The main brush of a robot vacuum needs a body that carries its bristles and blades and throws dirt toward the middle. It turns at 1,200 rpm, 20 mm above the floor, with 0.2 N m at a jam. 300,000 a year.

Measured from the middle of its axis:
- End plugs, glued in, close it at ±67 mm. Each enters by 3 mm with a diameter of 11.5, and its skirt, 22.06 inside, covers the last 3 mm.
- 80 nylon tufts, 2.5 mm thick, are stapled in by machine; their tips run at radius 21.2.
- Two rubber blades, opposite each other, stand on tongues 2.94 wide that are glued in and bottom at radius 8.43. Seen from above the blade, each tongue is a V: 6.3 mm to one side of the axis at the middle, 6.3 to the other at ±66.

Hair and damp dust get everywhere, so nothing may work loose.

Torque isn't the problem: 0.2 N m in a tube this size gives far less than 1 MPa. Holding tufts and blades is, so the core is a thick ABS tube, 22 mm outside, with a bore of 11.6 for the plugs that steps down to 10.6 behind them and narrows to 9.4 in the middle for draft.

Each blade has a V groove, 3 mm wide and 2.6 deep, that runs out at both ends. Glue holds the tongue along its whole length, since the groove's open walls can't. The plugs' skirts then cover the tongue's ends and keep them from lifting. The groove's walls draw in the direction that the mould opens, so each mould half forms one groove without a slide.

The tufts stand in four rows of 20, two between the blades on each side, at a pitch of 6.5 mm. They follow the same chevron, whose ends lead and sweep dirt inward. Their holes are drilled by the tufting machine, 4.3 mm deep, and must be blind, so that dirt can't enter the bore. The drill's point goes 0.75 mm deeper, to radius 5.95. A bore that narrowed evenly from 11.6 to 10.4 would have a radius of 5.75 at the outermost tufts, and the 0.2 mm between them is too little for a drill's depth and a bore slightly off centre. So the 11.6 bore ends 3.5 mm in, just behind the plugs, and goes on at 10.6; that leaves over 0.6 mm under every hole.

The part in CadQuery (millimetres):

```python
"""Roller core."""

import math
import cadquery as cq

DRAFT = 0.6  # degrees, the usual draft of a moulded wall
CORE_R = 11
CORE_BORE = 11.6  # where the plugs enter
PLUG_ROOM = 3.5  # how deep that bore goes
INNER_BORE = 10.6  # behind the plugs, so that the tufts' holes stay blind
CORE_HALF = 67
GROOVE_W = 3
GROOVE_DEEP = 2.6
TUFT_DEEP = 4.3
BLADE_ANGLES, ROW_ANGLES = (0, 180), (60, 120, 240, 300)  # each blade stands between two rows of tufts
TUFTS, TUFT_PITCH, TUFT_D, TWIST = 20, 6.5, 2.5, 70  # TWIST: degrees from a chevron's point to its ends, which lead and sweep dirt to the middle


def polar(r, angle):
    return r * math.cos(math.radians(angle)), r * math.sin(math.radians(angle))


def turned(profile):
    """The profile (radius, z) revolved about an upright axis."""
    return cq.Workplane("XZ").polyline(profile).close().revolve(360, (0, 0, 0), (0, 1, 0))


def upright(angle, z):
    """An upright plane on the roller's axis whose normal points outward at that angle and whose y points up."""
    return cq.Plane((0, 0, z), (*polar(1, angle + 90), 0), (*polar(1, angle), 0))


def tuft_places():
    """(z, angle) of the roller's tufts, in chevrons."""
    along = [(k + 0.5) * TUFT_PITCH for k in range(-TUFTS // 2, TUFTS // 2)]
    return [(z, row - TWIST * (abs(z) / (CORE_HALF - 1) - 0.5)) for row in ROW_ANGLES for z in along]


def blade_seat():
    """The V-shaped groove for the blade that stands toward +x; its walls draw that way."""
    throw, half = CORE_R * math.sin(math.radians(TWIST / 2)), GROOVE_W / 2
    end = CORE_HALF + 1
    # one arm of the V, run past the middle, trimmed there and mirrored
    (y0, z0), (y1, z1) = [(throw * (1 - 2 * z / (CORE_HALF - 1)), z) for z in (-5, end)]
    arm = (
        cq.Workplane("YZ", origin=(CORE_R + 1, 0, 0))
        .polyline([(y0 - half, z0), (y0 + half, z0), (y1 + half, z1), (y1 - half, z1)])
        .close()
        .extrude(-CORE_R, taper=DRAFT)
        .intersect(cq.Workplane("XY").rect(60, 60).extrude(end + 2))
    )
    floor = cq.Workplane("XY").circle(CORE_R - GROOVE_DEEP).extrude(70, both=True)
    return arm.mirror("XY", union=True).cut(floor)


def roller_core_moulding():
    mouth, inner, step = CORE_BORE / 2, INNER_BORE / 2, CORE_HALF - PLUG_ROOM
    core = turned([(mouth, -CORE_HALF), (CORE_R, -CORE_HALF), (CORE_R, CORE_HALF), (mouth, CORE_HALF), (mouth - 0.03, step), (inner, step),
                   (inner - 0.6, 0), (inner, -step), (mouth - 0.03, -step)])
    seat = blade_seat()
    for angle in BLADE_ANGLES:
        core = core.cut(seat.rotate((0, 0, 0), (0, 0, 1), angle))
    return core


r, floor = TUFT_D / 2, CORE_R - TUFT_DEEP
hole = turned([(0, floor - 0.6 * r), (r, floor), (r, CORE_R + 1), (0, CORE_R + 1)]).val()
holes = cq.Compound.makeCompound([hole.moved(cq.Location(upright(angle, z))) for z, angle in tuft_places()])

result = roller_core_moulding().cut(cq.Workplane(obj=holes))
```
